Under a robotic mower's blade motor, this piece carries the blade guard, clamps the lower edge of a rubber bellows and keeps grass off the motor's shaft seal. Radii are from the motor's axis, heights from the ground at the highest cut.

- Motor cup above: flat face at 84, radius 41.5, with four holes for 2.9 mm screws on a 65 mm circle, at 45°.
- Bellows: flange 1.1 mm thick from radius 37.2 outward, with a bead 0.6 mm high at 38.6. It needs a gap of 1.2 mm under the cup. Its folds reach radius 55.5.
- Guard below: flat top at 80.3 with a 74 mm opening; four 3.5 mm screws from below on a 124 mm circle, at 45°.
- Spinning disc hub: radius 19 from 70 to 75, radius 10 above. The disc has a raised ring up to 71.5.
- Load: 75 N upward, at worst all at one guard screw.
- Wet clippings. 60,000 a year.

Three jobs meet in one ring, so it is a moulding, in glass-filled nylon for stiffness at small thickness.

The centre, out to radius 36.8, stands up to 84 and bears hard on the cup. Beyond it the plate lies at 82.8, which makes the bellows' 1.2 mm gap without relying on screw torque. The bead and flange, 1.7 mm together, are squeezed there.

The plate is 2.5 mm thick and reaches radius 57.5, under all the folds. Four bosses on the 124 mm circle rise beside the bellows, 2.3 mm clear of it, and give the guard's screws 11.5 mm deep holes. If one boss takes all 75 N, the bending at the centre's edge is about 75 × 25 / 26 = 72 MPa over a 25 mm strip, which this nylon bears even when damp.

A thin skirt of inner radius 20.2 hangs down to 72.3. It overlaps the hub's rim by 2.7 mm with 1.2 mm of gap, so clippings must turn a corner to reach the seal.

The part in build123d (millimetres):

```python
"""Guard carrier."""

from math import copysign, cos, radians, sin, tan
from build123d import *

RIB, DRAFT, RIB_DRAFT = 2, 1, 0.6
PILOT = {2.9: 2.3, 3.5: 2.8, 4.2: 3.4}  # cored holes for thread-forming screws
CLEAR = {2.9: 3.2, 3: 3.4, 3.5: 3.9, 4: 4.5, 4.2: 4.6}
GUARD_Z = (52, 80.3)
GUARD_PCD = 124
CUP_Z = (84, 167.5)
RING_PCD = 65
BELLOWS_R = (43.5, 55.5, 60)


def around(radius, count, first=0, x=0, y=0):
    return [(x + radius * cos(radians(first + 360 * k / count)), y + radius * sin(radians(first + 360 * k / count))) for k in range(count)]


def contour(corners, z=0, inset=0, rise=0):
    """A closed wire through anticlockwise corners (x, y, radius), moved in by inset, in the plane z + rise * y."""
    count, moved, edges = len(corners), [], []
    for k, (x, y, r) in enumerate(corners):
        here = Vector(x, y)
        a, b = (here - Vector(*corners[k - 1][:2])).normalized(), (Vector(*corners[(k + 1) % count][:2]) - here).normalized()
        p = here + Vector(-a.Y - b.Y, a.X + b.X) * (inset / (1 + a.dot(b)))
        moved.append((Vector(p.X, p.Y, z + rise * p.Y), r and max(r - copysign(1, a.cross(b).Z) * inset, 0.3)))
    bends = []
    for k, (p, r) in enumerate(moved):
        a, b = (moved[k - 1][0] - p).normalized(), (moved[(k + 1) % count][0] - p).normalized()
        half = radians(a.get_angle(b)) / 2
        bends.append((p + a * (r / tan(half)), p + (a + b).normalized() * (r / sin(half) - r), p + b * (r / tan(half))) if r else (p,))
    for k, bend in enumerate(bends):
        if len(bend) > 1:
            edges.append(Edge.make_three_point_arc(*bend))
        edges.append(Edge.make_line(bend[-1], bends[(k + 1) % count][0]))
    return Wire(edges)


def skin(*wires, creased=False):
    """A solid through sections: smooth, or ruled from one to the next."""
    return Solid.make_loft(wires, ruled=creased or len(wires) == 2)


def prism(corners, z0, z1, inset=0, draft=DRAFT):
    """An outline that is true at z0 and narrows by the draft toward z1."""
    return skin(contour(corners, z0, inset), contour(corners, z1, inset + abs(z1 - z0) * tan(radians(draft))))


def peg(x, y, d, z0, z1, draft=DRAFT):
    """A round boss or hole, d across at z0, that narrows by the draft toward z1."""
    high, base = abs(z1 - z0), Plane((x, y, z0), x_dir=(1, 0, 0), z_dir=(0, 0, z1 - z0))
    return Solid.make_cone(d / 2, d / 2 - high * tan(radians(draft)), high, base) if draft else Solid.make_cylinder(d / 2, high, base)


def rod(x, y, d, z0, z1):
    return peg(x, y, d, z0, z1, 0)


def pilot(x, y, screw, mouth, end):
    """The cored hole for a thread-forming screw."""
    return peg(x, y, PILOT[screw] + 0.1, mouth, end, 0.55)


def rib(a, b, z0, z1, thick=RIB):
    """A rib from a to b in plan, rooted at z0."""
    way = (Vector(*b) - Vector(*a)).normalized()
    side = Vector(way.Y, -way.X) * (thick / 2)
    return prism([(p.X, p.Y, 0) for p in (Vector(*a) + side, Vector(*b) + side, Vector(*b) - side, Vector(*a) - side)], z0, z1, draft=RIB_DRAFT)


def turned(profile, x=0, y=0):
    """A solid of revolution about an upright axis, from points (radius, z)."""
    return Solid.revolve(Face(Wire.make_polygon([(x + r, y, z) for r, z in profile])), 360, Axis((x, y, 0), (0, 0, 1)))


low, top = GUARD_Z[1], CUP_Z[0] - 1.2
with BuildPart() as carrier:
    add(turned([(20.2, low - 8), (22, low - 8), (22.3, low), (BELLOWS_R[1] + 2, low), (BELLOWS_R[1] + 2, top), (36.8, top), (36.8, CUP_Z[0]), (20, CUP_Z[0])]))
    add([one for x, y in around(GUARD_PCD / 2, 4, 45) for one in (peg(x, y, 8.4, low, low + 13.5), rib((0.85 * x, 0.85 * y), (x, y), low, top, 7))])
    add([pilot(x, y, 3.5, low - 1, low + 11.5) for x, y in around(GUARD_PCD / 2, 4, 45)] + [rod(x, y, CLEAR[2.9], low - 1, low + 5) for x, y in around(RING_PCD / 2, 4, 45)], mode=Mode.SUBTRACT)

result = carrier.part
```
